The rod carries an air piston's force to a moving plate: 113 N of push, and up to 310 N of pull when the slide hits its front stop; the rear stop gives a push of that order. From its front end, which rests in a 6.5 mm recess 2 mm deep and is held by an M3 screw, it is 98.7 mm to the face of a magnet carrier. The carrier has a 4.2 mm bore 4 mm long. Behind it the piston has a 5.8 mm recess to 5.8 mm from that face, in which an O-ring 4 x 1 seals on the rod, then a 4.2 mm pilot to 7.4 mm and an M4 thread to 14 mm, tightened to 0.8 N m. A 6 mm bush and a lip seal, slipped on over the front end, run on the rod. Other rods guide the plate. The M3 screw is tightened at the stroke's rear end, where plate and housing stand 3 mm apart. 3,000 a year; the air may be damp.

Damp air and a running seal call for stainless steel. Cold-drawn 303 turns well and is then centreless ground to 5.96 mm, Ra 0.2. That is slack in the bush on purpose, since other rods set the plate's line.

At the rear a 4.17 mm journal, 7 mm long, centres both carrier and piston, and carries the O-ring, which slips on over a 30° lead. The shoulder in front of it takes the push. The thread starts after a relief 3 mm across, the weakest place. Tightening gives about 1,000 N and the stop 310 N, so the tension is 1,310/7.07 = 185 MPa at most. About half the torque, 0.4 N m, also twists the relief, with 75 MPa of shear. Together they count as 227 MPa, which cold-drawn bar, with a yield of about 400 MPa, takes.

The front end has an M3 thread 7 mm deep and two flats 5 mm apart, so the rod can be held while the screw is tightened. Of their 5.8 mm, 3.8 mm stay outside the recess, but the spanner has only the 3 mm between plate and housing, so it must be a thin one, 2.5 mm at most. The flats run out in 30° ramps, because the seal's lips must slide over them at assembly.

The model, in CadQuery:

```python
"""Piston rod."""

from math import radians, tan
import cadquery as cq

TAP_DRILL = {3: 2.5, 4: 3.3, 5: 4.2}
POINT = tan(radians(31))  # length of a 118 degree drill point over its radius
LEAD_ANGLE = 30  # of every lead-in that a seal passes
LEAD = 1 / tan(radians(LEAD_ANGLE))  # its length over its rise
STROKE = 80
OVERTRAVEL = 0.6
TRAVEL = STROKE + OVERTRAVEL  # from pad to pad
YOKE_GAP = 3
RING_LAND = 1.2
RING_T = 1
BEARING_CAP_L = 8.9
PAD_T = 2
ROD, ROD_D = 6, 5.96  # nominal, as ground: slack in its bush, so that the guide rods alone set the slide's line
ROD_THREAD, ROD_THREAD_DEPTH, ROD_DRILL_DEPTH = 3, 7, 8.5
ROD_FLATS, ROD_FLATS_L = 5, 5.8  # they end in ramps for the rod seal's lips
STUD, STUD_L, STUD_RELIEF, STUD_RELIEF_W = 4, 13.9, 3, 1.1
JOURNAL_D, JOURNAL_L, JOURNAL_LEAD = 4.17, 7, 0.15  # the stud's plain part
ROD_RECESS_DEPTH = 2
CAP_Y = RING_LAND + RING_T
CARRIER_Y = CAP_Y + BEARING_CAP_L + TRAVEL + PAD_T
ROD_Y = -YOKE_GAP - ROD_RECESS_DEPTH
ROD_L = CARRIER_Y - ROD_Y


def revolved(*points):
    """An outline of (radius, z) points, revolved about Z."""
    return cq.Workplane("XZ").polyline(points).close().revolve(360, (0, 0), (0, 1))


def drilled(d, depth):
    """Half outline of a blind hole that ends in the drill's point."""
    return [(d / 2, depth), (0, depth + POINT * d / 2)]


def tapped_hole(size, thread_depth, drill_depth):
    """The room of a chamfered, blind tapped hole along +Z."""
    r, core = size / 2, TAP_DRILL[size]
    return revolved((0, 0), (r + 0.2, 0), (r, 0.2), (r, thread_depth), (core / 2, thread_depth), *drilled(core, drill_depth))


r, s, relief, end = ROD_D / 2, JOURNAL_D / 2, ROD_L + JOURNAL_L, ROD_L + STUD_L
rod = revolved(
    (0, 0), (r - 0.4, 0), (r, 0.7), (r, ROD_L),
    (s, ROD_L), (s, relief - JOURNAL_LEAD * LEAD), (s - JOURNAL_LEAD, relief),
    (STUD_RELIEF / 2, relief), (STUD_RELIEF / 2, relief + STUD_RELIEF_W),
    (STUD / 2, relief + STUD_RELIEF_W), (STUD / 2, end - 0.5), (STUD / 2 - 0.5, end), (0, end),
)
flats = (
    cq.Workplane("YZ")
    .polyline([(ROD_FLATS / 2, 0), (ROD_FLATS / 2 + 1, 0), (ROD_FLATS / 2 + 1, ROD_FLATS_L + LEAD), (ROD_FLATS / 2, ROD_FLATS_L)])
    .close()
    .extrude(ROD, both=True)
    .mirror("XZ", union=True)
)

result = rod.cut(tapped_hole(ROD_THREAD, ROD_THREAD_DEPTH, ROD_DRILL_DEPTH)).cut(flats)
```
